This block caps an upright rail worn in front of the shin and carries the hinge of a leg cuff. Take the rail's front face, its mid-width and the block's lower face as datum. The rail's end stands 16 mm into the block, 11.5 mm deep and 20 mm wide, with two M3 inserts in its front, 5 mm each side of the middle and 8 mm up.

The hinge axis runs across, 8 mm behind the datum and 34 mm up. On it turns a link 20 mm wide and 18 mm high, with two slots that run from 2.45 to 5.5 mm each side of the middle. An M4 bolt squeezes the link with 210 N through 8 mm bushes, 5 mm long, which bear on its sides. Between each bush and the bolt's head or nut lie a washer and disc springs, also 8 mm wide and 1.85 mm thick together, which keep up the squeeze as the plastic creeps. The link must tilt 15 degrees either way, stop there, and hold 0.3 N m by friction. A sliding carriage stops against the lower face. Indoor use, 20 a year.

The hinge has to hold by friction, so I want more rubbing faces than a plain fork gives. Two 3 mm blades enter the link's slots and make four. At 210 N, friction of 0.2 and 5 mm mean radius that is 0.84 N m, against 0.3 asked.

The outer cheeks are 6.6 mm thick and too stiff to pinch. I bore them 8.4 mm, so the bushes float through and the whole squeeze reaches the link. Between the cheeks the body rises to a ridge 24.7 mm up and falls away at 15° on both sides. The link lies flat on one slope at each end of its tilt, which spreads the stop over a face.

The socket has 0.4 mm of play in all and a chamfered mouth. Its 5 mm front wall is counterbored to leave 3 mm under the M3 heads. I print it in PETG on the socket's mouth, with the blades upright in 0.16 mm layers.

The model, in FreeCAD:

```python
"""Upper block.

x = 0 lies 9 mm behind the rail's front face, and +x runs toward the leg. y = 0 is the rail's mid-width, and z = 0 the block's lower face.
"""

import math

import FreeCAD as App
import Part
from FreeCAD import Vector

PUSH = 0.2
LEAD_IN = 0.5
M3_CLEAR = 3.4
M4_CLEAR = 4.5
HEAD_BORE = 6.2  # counterbore for M3 heads
RAIL_FRONT = -9
RAIL_W = 20
GROOVE_X = 2.5
TENON = 16
RAIL_SCREW_Y, RAIL_SCREW_GRIP = 5, 3
BLOCK_W, BLADE_T, BLADE_Y, TILT = 34, 3, 4, 15
UPPER_PIVOT_X, UPPER_PIVOT_H, UPPER_CHEEK, UPPER_BLADE = -1, 34, (-14, 9, 42, 10), (-14, 9, 61, 12)
CHEEK_SEAM = 0.8
BUSH_HOLE = 8.4
LINK_W = 20
LINK_H = 18
FORK_W = LINK_W + 4 * PUSH


def drill(part, at, way, d, depth):
    """The part with a flat-bottomed hole."""
    return part.cut(Part.makeCylinder(d / 2, depth, Vector(*at), Vector(*way)))


def both(half):
    return -half, half


def rounded_plate(points, y, thickness):
    """A plate centred on y, its (x, z) outline closed by a quarter round from the last point up to the first."""
    y0 = y - thickness / 2
    corners = [Vector(x, y0, z) for x, z in points]
    crown, foot = corners[0], corners[-1]
    r = foot.x - crown.x
    middle = Vector(crown.x + r * math.sqrt(0.5), y0, foot.z + r * math.sqrt(0.5))
    arc = Part.Arc(foot, middle, crown).toShape()
    wire = Part.Wire(Part.makePolygon(corners).Edges + [arc])
    return Part.Face(wire).extrude(Vector(0, thickness, 0))


def fork_plate(plate, y, thickness):
    """A cheek or blade, rounded toward the leg."""
    front, back, top, radius = plate
    points = [(back - radius, top), (front, top), (front, TENON), (back, TENON), (back, top - radius)]
    return rounded_plate(points, y, thickness)


pivot_x = UPPER_PIVOT_X
pivot_h = UPPER_PIVOT_H
cheek = UPPER_CHEEK
blade = UPPER_BLADE

front, back, top, radius = cheek
tilt = math.radians(TILT)
ridge = pivot_h - LINK_H / 2 / math.cos(tilt)
shoulders = [(x, ridge - abs(x - pivot_x) * math.tan(tilt)) for x in (back, pivot_x, front)]
socket = (GROOVE_X + 2 * PUSH - RAIL_FRONT, RAIL_W + 2 * PUSH)

# The link lies on one slope of the ridge at each end of its tilt
outline = [(front, 0), (back, 0), *shoulders, (front, 0)]
profile = Part.makePolygon([Vector(x, -BLOCK_W / 2, z) for x, z in outline])
block = Part.Face(profile).extrude(Vector(0, BLOCK_W, 0))
plates = []
for side in both(1):
    plates.append(fork_plate(cheek, side * (BLOCK_W + FORK_W) / 4, (BLOCK_W - FORK_W) / 2))
    plates.append(fork_plate(blade, side * BLADE_Y, BLADE_T))
block = block.multiFuse(plates).removeSplitter()
block = block.cut(Part.makeBox(socket[0], socket[1], TENON, Vector(RAIL_FRONT, -socket[1] / 2, 0)))
block = block.makeChamfer(LEAD_IN, [e for e in block.Edges if abs(e.CenterOfMass.z) < 0.01])

# A seam runs over the crown of each cheek
for y in both((BLOCK_W + FORK_W) / 4):
    seam = [
        (back - radius, top - CHEEK_SEAM),
        (front, top - CHEEK_SEAM),
        (front, top),
        (back, top),
        (back, top - radius),
        (back - CHEEK_SEAM, top - radius),
    ]
    block = block.cut(rounded_plate(seam, y, CHEEK_SEAM))

block = drill(block, (pivot_x, -BLOCK_W / 2, pivot_h), (0, 1, 0), M4_CLEAR, BLOCK_W)
for side in both(1):
    block = drill(block, (pivot_x, side * BLOCK_W / 2, pivot_h), (0, -side, 0), BUSH_HOLE, (BLOCK_W - LINK_W) / 2)
for y in both(RAIL_SCREW_Y):
    block = drill(block, (front, y, TENON / 2), (1, 0, 0), M3_CLEAR, RAIL_FRONT - front)
    block = drill(block, (front, y, TENON / 2), (1, 0, 0), HEAD_BORE, RAIL_FRONT - RAIL_SCREW_GRIP - front)

result = block
Part.show(result)
```
